The wrist body swings ±135° in a robot's forearm fork and carries the tool's reducer. Its datum is where the bend axis Y crosses the tool axis X.

- Fork: inner faces at Y ±43.
- Left: the bend reducer's output, 38 mm across, has its face at Y 30, with six M5 threads and two 4 mm dowel holes on a 27 mm circle. Its fixed 63 mm nose starts at Y 33.
- Right: a 58 mm trunnion flange seats at Y -32, with four 4.5 mm holes on a 49 mm circle.
- Front: the tool's reducer has a 48 mm register, 5 mm long, a face at X 49 and six 4.5 mm holes on a 71 mm circle.
- Inside: two greased mitre gears, 32.1 mm across, come in from the right and the front.
- Zeroing, with both axes at zero: a 5 mm gauge pin comes through the fork's right side at X 44, Z -11. A bar with two 5 mm pins, laid on from above, joins the body to a hole in the tool's flange at X 85, Y 0.

Peak torque is 54 N m about Y and 34 N m about X. It is a weight at the arm's far end. 300 a year.

Weight at the arm's end loads every joint, and the shape is a hollow with machined seats on three sides. That suits a sand casting in A356, with one core and the seats milled.

It is 82 mm wide, which leaves 2 mm to each fork face. On the left, a 66 mm recess clears the reducer's fixed nose. A 6 mm floor, from Y 24 to 30, takes the output's screws, put in from the gear room. That room is bored to 38 mm: 10 mm washers on the 27 mm circle need 37 mm. By friction the six M5 hold 6 × 9 kN × 0.15 × 13.5 mm = 109 N m, twice the peak, and two dowels fix the angle.

The front way is 35 mm, so the 32.1 mm gear goes in with its reducer already attached. The trunnion sits in a 58 mm seat, 9 mm deep, which centres it.

An M5 plug below serves for grease, and two reamed 5 mm holes take gauge pins for zeroing.

The part in build123d (millimetres):

```python
"""Wrist body."""

import math
from functools import cache
from typing import NamedTuple
from build123d import *

class Cut(NamedTuple):
    """A machined feature. The tool comes from `way`, and works from `start` to `end` along that axis."""
    kind: str  # face, pocket, bore, seat (H7), line_bore, spot, drill, ream, tap, slot, grooves, round_off (all outside an outline)
    way: str
    size: object  # a diameter, or an outline of (u, v, corner radius)
    start: float
    end: float
    at: tuple = ((0, 0),)
    tilt: tuple = (0, 0, 0)  # the sizes hold for the piece turned by these angles


def polar(radius, angle, about=(0, 0)):
    return about[0] + radius * math.cos(math.radians(angle)), about[1] + radius * math.sin(math.radians(angle))


def circle(diameter, count, first=0, about=(0, 0)):
    return [polar(diameter / 2, first + 360 * k / count, about) for k in range(count)]


def grid(width, height, about=(0, 0)):
    return [(about[0] + i * width / 2, about[1] + j * height / 2) for i, j in ((-1, -1), (1, -1), (1, 1), (-1, 1))]


def box(u0, u1, v0, v1, radius=0):
    return [(u0, v0, radius), (u1, v0, radius), (u1, v1, radius), (u0, v1, radius)]


def rect(width, height, radius=0, about=(0, 0)):
    return [(*p, radius) for p in grid(width, height, about)]


DRAFT, STOCK, LEAD_IN = 1, 2.5, 0.5
PITCH = {3: 0.5, 4: 0.7, 5: 0.8, 6: 1, 8: 1.25, 10: 1.5, 12: 1.75, 16: 2}
TAP_DRILL = {3: 2.5, 4: 3.3, 5: 4.2, 6: 5, 8: 6.8, 10: 8.5, 12: 10.2}
CLEAR = {3: 3.4, 4: 4.5, 5: 5.5, 6: 6.6, 8: 9, 10: 11, 16: 18}
RUN_OUT = 2  # pitches of drilled hole under a thread
PRESS = -0.02
ZERO_PIN = 5  # a gauge pin passes from link to link where the axis is at zero; at the flange, a bar with two pins does
BEND_ZERO = [(44, -11)]
WRIST_WIDE, WRIST_FRONT = 82, 49
WRIST_STEPS = [(45, 0), (44.5, 13), (40.5, 26), (38, 27), (37.5, WRIST_WIDE / 2 + STOCK)]  # radius and y of belt, shoulder and hub
WRIST_NOSE = [(42.5, 0), (42, 17), (21, WRIST_WIDE / 2), (20, WRIST_WIDE / 2 + STOCK)]  # half height and y of its facets


class StrainWave(NamedTuple):
    """Strain-wave unit with crossed-roller bearing. The output face is z = 0 and the input is up."""
    output_d: float
    front: float
    case_d: float
    flange_d: float
    flange: tuple
    rear_d: float
    length: float
    bore: float
    case_holes: list
    output_holes: list
    output_depth: float
    dowels: list
    roller: float


WRIST_GEAR = StrainWave(38, 3, 63, 79, (25, 33), 48, 38, 0, circle(71, 6, 30), circle(27, 6), 10.5, circle(27, 2, 90), 2.5)
TRUNNION_FACE, TRUNNION_HOLES = -32, circle(49, 4, 45)
BEND_FLOOR = 24
BEND_FACE = 30
WRIST_CUTS = {
    "left": Cut("face", "+Y", box(-40, 54, -40, 40), WRIST_WIDE / 2 + STOCK, WRIST_WIDE / 2),
    "case room": Cut("bore", "+Y", 66, 41, BEND_FACE + 2),
    "bend pilot": Cut("seat", "+Y", WRIST_GEAR.output_d, BEND_FACE + 2, BEND_FACE),
    "bend screws": Cut("drill", "+Y", CLEAR[5], BEND_FACE, BEND_FLOOR - 1, WRIST_GEAR.output_holes),
    "dowels": Cut("ream", "+Y", 4 + PRESS, BEND_FACE, BEND_FLOOR, WRIST_GEAR.dowels),
    "right": Cut("face", "-Y", box(-40, 54, -40, 40), -WRIST_WIDE / 2 - STOCK, -WRIST_WIDE / 2),
    "trunnion seat": Cut("seat", "-Y", 58, -41, TRUNNION_FACE),
    "gear room": Cut("bore", "-Y", 38, TRUNNION_FACE, BEND_FLOOR),
    "trunnion": Cut("tap", "-Y", 4, TRUNNION_FACE, TRUNNION_FACE + 8.5, TRUNNION_HOLES),
    "bend zero": Cut("ream", "-Y", ZERO_PIN, -41, -35, BEND_ZERO),
    "nose": Cut("face", "+X", rect(90, 90), WRIST_FRONT + STOCK, WRIST_FRONT),
    "flange pilot": Cut("seat", "+X", WRIST_GEAR.rear_d, WRIST_FRONT, 43),
    "gear way": Cut("bore", "+X", 35, 43, 4),
    "flange case": Cut("tap", "+X", 4, WRIST_FRONT, WRIST_FRONT - 10, WRIST_GEAR.case_holes),
    "grease": Cut("tap", "-Z", 5, -WRIST_STEPS[0][0], -16, [(0, 7)]),
    "flange zero": Cut("ream", "+Z", ZERO_PIN, WRIST_NOSE[0][0], 35, [(33, 0)]),
}


def spot(axis, at, level):
    """The point at (u, v) on the plane square to the axis: X takes (y, z), Y takes (x, z), Z takes (x, y)."""
    u, v = at[:2]
    return Vector({"X": (level, u, v), "Y": (u, level, v), "Z": (u, v, level)}[axis[-1]])


def toward(way):
    return spot(way, (0, 0), -1 if way[0] == "-" else 1)


def corners(outline):
    """For each corner: where its arc starts, its middle, where it ends, and its radius (negative if clockwise)."""
    found = []
    for k, corner in enumerate(outline):
        here, radius = Vector(corner[:2]), corner[2] if len(corner) > 2 else 0
        back, on = ((Vector(outline[i % len(outline)][:2]) - here).normalized() for i in (k - 1, k + 1))
        if not radius:
            found.append((here, here, here, 0))
            continue
        half = math.acos(back.dot(on)) / 2
        leg, rise = radius / math.tan(half), radius / math.sin(half) - radius
        found.append((here + back * leg, here + (back + on).normalized() * rise, here + on * leg, math.copysign(radius, on.cross(back).Z)))
    return [((a.X, a.Y), (m.X, m.Y), (b.X, b.Y), r) for a, m, b, r in found]


def sketch(axis, level, size, at=(0, 0)):
    """A circle of that diameter, or an outline with round corners, on the plane square to the axis."""
    if not isinstance(size, list):
        plane = Plane(spot(axis, at, level), x_dir=spot(axis, polar(1, 263), 0), z_dir=toward(axis[-1]))
        return Face(Wire.make_circle(size / 2, plane))
    bends = [[spot(axis, (p[0] + at[0], p[1] + at[1]), level) for p in c[:3]] for c in corners(size)]
    edges = []
    for before, (start, middle, end) in zip(bends[-1:] + bends, bends):
        if (start - before[2]).length > 1e-6:
            edges.append(Edge.make_line(before[2], start))
        if (end - start).length > 1e-6:
            edges.append(Edge.make_three_point_arc(start, middle, end))
    return Face(Wire(edges))


def rim(part, axis, level):
    """The edges that lie in one plane."""
    return [e for e in part.edges() if all(abs((e @ t).dot(toward(axis[-1])) - level) < 1e-4 for t in (0, 0.4, 1))]


def pad(axis, size, start, end, at=((0, 0),), parting=None, lean=DRAFT, edge=(0, 0), mode=Mode.ADD):
    """Extrudes a sketch from start to end, drafted away from the parting, with an edge radius at either end."""
    root = start if parting is None else parting
    face = sketch(axis, root, size)
    with BuildPart(mode=Mode.PRIVATE) as lump:
        for level in {start, end} - {root}:
            way = toward(axis[-1]) * math.copysign(1, level - root)
            prism = Solid.extrude(face, way * abs(level - root))
            walls = [f for f in prism.faces() if parting is not None and abs(f.normal_at().dot(way)) < 0.01]
            add(prism.draft(walls, Plane(face.center(), z_dir=way), lean) if walls else prism)
        for level, radius in zip((start, end), edge):
            if radius:
                fillet(rim(lump.part, axis, level), radius)
    lumps = [Pos(spot(axis, centre, 0)) * lump.part for centre in at]
    if mode != Mode.PRIVATE:
        add(lumps, mode=mode)
    return lumps[0]


def hollow(axis, size, start, end, at=((0, 0),), **shape):
    pad(axis, size, start, end, at, mode=Mode.SUBTRACT, **shape)


def spin(axis, profile, at=(0, 0), mode=Mode.ADD):
    """Revolves a profile of (radius, level, corner radius) about the axis through `at`."""
    plane = Plane(spot(axis, at, 0), x_dir=spot(axis, polar(1, 263), 0), z_dir=toward(axis[-1]))
    return revolve(plane * sketch("Y", 0, profile), Axis(plane.origin, plane.z_dir), mode=mode)


def drilled_to(cut):
    """Where the full diameter of a tapping drill ends."""
    return cut.end + math.copysign(RUN_OUT * PITCH[cut.size], cut.end - cut.start)


def reaming_drill(d):
    return round(d - 0.2, 1) if d < 13 else math.floor(2 * d - 0.4) / 2


def machine(cuts):
    """Takes the machined features off the piece in hand."""
    removed = []
    for cut in cuts:
        down = math.copysign(1, cut.end - cut.start)
        with BuildPart(mode=Mode.PRIVATE) as chips:
            if cut.kind == "tap":
                r, core, floor = cut.size / 2, TAP_DRILL[cut.size] / 2, drilled_to(cut)
                spin(cut.way, [(0, cut.start), (r, cut.start), (r, cut.end), (core, cut.end), (core, floor), (0, floor + down * core * math.tan(math.radians(20)))])
            elif cut.kind == "ream":
                r, core, reamed, floor = cut.size / 2, reaming_drill(cut.size) / 2, cut.end + down * 0.8, cut.end + down * 1.5
                spin(cut.way, [(0, cut.start), (r, cut.start), (r, reamed), (core, reamed), (core, floor), (0, floor + down * core * math.tan(math.radians(20)))])
            elif cut.kind == "seat":
                r = cut.size / 2
                spin(cut.way, [(0, cut.start), (r + LEAD_IN, cut.start), (r, cut.start + down * LEAD_IN), (r, cut.end), (0, cut.end)])
            elif cut.kind == "round_off":
                pad(cut.way, 600, cut.start, cut.end)
                hollow(cut.way, cut.size, cut.start, cut.end)
            else:
                pad(cut.way, cut.size, cut.start, cut.end)
        removed += [Rot(*cut.tilt).inverse() * Pos(spot(cut.way, p, 0)) * chips.part for p in cut.at]
    if removed:
        add(removed, mode=Mode.SUBTRACT)


def both_sides(half):
    """A line of (size, y), mirrored about y = 0."""
    return [(size, -y) for size, y in half[:0:-1]] + half


@cache
def wrist_skin():
    side = WRIST_STEPS[-1][1]
    with BuildPart() as skin:
        spin("Y", [(0, -side), *both_sides(WRIST_STEPS), (0, side)])
        pad("X", [(y, way * half) for way in (1, -1) for half, y in both_sides(WRIST_NOSE)[::way]], 0, WRIST_FRONT + STOCK)
    return skin.part


@cache
def wrist_room():
    with BuildPart() as room:
        spin("Y", [(0, -60), (26.5, -60), (26.5, TRUNNION_FACE - STOCK), (16.5, TRUNNION_FACE - STOCK), (16.5, BEND_FLOOR - STOCK, 3), (0, BEND_FLOOR - STOCK)])
        pad("X", 30, 0, WRIST_FRONT + 10)
    return room.part


skin = wrist_skin()
room = wrist_room()
cuts = WRIST_CUTS

with BuildPart() as piece:
    add(skin)
    add(room, mode=Mode.SUBTRACT)
    machine(cuts.values())

result = piece.part
```
